- Middle section of a servo motor's shell: it holds the stator, passes its heat to the air and joins the front flange to the rear shield.
- Datum: front end face, z = 0, on the motor axis. The rear shield's face is at z = 130 mm.
- Stator stack: 74.15 ±0.045 mm across, 70 mm long, front face at z = 27, inserted from the rear. It must stay tight at 100 °C.
- Flange spigot: 72.96 mm across, 6.5 mm long, with an O-ring. Shield spigot: 73.96 mm across, 6.5 mm long, with an O-ring.
- Four M4 tie screws run the full length at x ±34.6, y ±22.
- Four M6 mounting screws sit at x and y ±33.6 in front of the housing. Their 10 mm heads need access from behind.
- The flange is 82 mm square; stay within it.
- Torque 8.1 Nm; about 80 W of winding heat at standstill; coolant splash.
- 20,000 a year.

The section is the same from end to end, so I extrude it in 6063-T6, which conducts heat well. The tie-screw holes, 4.5 mm wide and 130 mm long, then come with the profile and need no deep drilling.

The four faces are crowned and reach the full 82 mm. The corners step back to 27 mm from the axes, which leaves 1.6 mm beside a 10 mm screw head. The wall is 4 mm at the middle of a face, about 3.2 mm in the corners and 1.75 mm between a tie hole and the bore.

The bore is 74 JS7 from the rear and 73 mm in front. The 0.5 mm step at z = 27 stops the stack. The fit is 0.09 to 0.21 mm tight. At 100 °C aluminium outgrows the iron by 0.065 mm, so at least 0.025 mm remains. Chamfers at both ends lead the O-rings in.

The part in FreeCAD (millimetres):

```python
"""Housing."""

import math

import FreeCAD as App
import Part
from FreeCAD import Vector

FRAME = 82
SHIELD_AT = 139
FLANGE_T = 9
CROWN_R = 110
NOTCH, NOTCH_R, SHOULDER_R = 27, 5, 4
HOUSING_L = SHIELD_AT - FLANGE_T
FRONT_BORE = 73
STATOR_D = 74
TIE_X = 34.6
TIE_Y = 22
TIE_HOLE = 4.5
TIES = [(sx * TIE_X, sy * TIE_Y) for sx, sy in ((1, 1), (-1, 1), (-1, -1), (1, -1))]
STACK_AT = 36


def profile(points):
    """A half section (radius, z) to revolve about z."""
    corners = [Vector(r, 0, z) for r, z in points]
    return Part.Face(Part.makePolygon(corners + corners[:1]))


def housing_outline():
    """Four crowned faces; the corners are recessed for the mounting screws."""
    # Shoulder arc, tangent to the crown and to the side of the notch
    crown = Vector(FRAME / 2 - CROWN_R, 0, 0)
    reach = CROWN_R - SHOULDER_R
    y = NOTCH - SHOULDER_R
    shoulder = Vector(crown.x + math.sqrt(reach**2 - y**2), y, 0)
    outward = (shoulder - crown).normalize()
    start = shoulder + outward * SHOULDER_R
    middle = shoulder + (outward + Vector(0, 1, 0)).normalize() * SHOULDER_R
    end = Vector(shoulder.x, NOTCH, 0)

    # Rounded inner corner of the notch
    inner = NOTCH + NOTCH_R
    inner_mid = inner - NOTCH_R * math.sqrt(0.5)

    def swap(p):
        return Vector(p.y, p.x, 0)

    quarter = [
        Part.Arc(Vector(start.x, -start.y, 0), Vector(FRAME / 2, 0, 0), start).toShape(),
        Part.Arc(start, middle, end).toShape(),
        Part.LineSegment(end, Vector(inner, NOTCH, 0)).toShape(),
        Part.Arc(Vector(inner, NOTCH, 0), Vector(inner_mid, inner_mid, 0), Vector(NOTCH, inner, 0)).toShape(),
        Part.LineSegment(Vector(NOTCH, inner, 0), swap(end)).toShape(),
        Part.Arc(swap(end), swap(middle), swap(start)).toShape(),
    ]
    edges = [e.rotated(Vector(0, 0, 0), Vector(0, 0, 1), angle) for angle in range(0, 360, 90) for e in quarter]
    return Part.Face(Part.Wire(edges))


HOUSING_BORE = [(STATOR_D / 2 + 0.4, HOUSING_L), (STATOR_D / 2, HOUSING_L - 1), (STATOR_D / 2, STACK_AT - FLANGE_T), (FRONT_BORE / 2, STACK_AT - FLANGE_T),
                (FRONT_BORE / 2, 1), (FRONT_BORE / 2 + 0.5, 0)]

housing = housing_outline().extrude(Vector(0, 0, HOUSING_L))
bore = profile([(0, HOUSING_L), *HOUSING_BORE, (0, 0)]).revolve(Vector(0, 0, 0), Vector(0, 0, 1), 360)
housing = housing.cut(bore)
for x, y in TIES:
    housing = housing.cut(Part.makeCylinder(TIE_HOLE / 2, HOUSING_L + 2, Vector(x, y, -1)))

result = housing
Part.show(result)
```
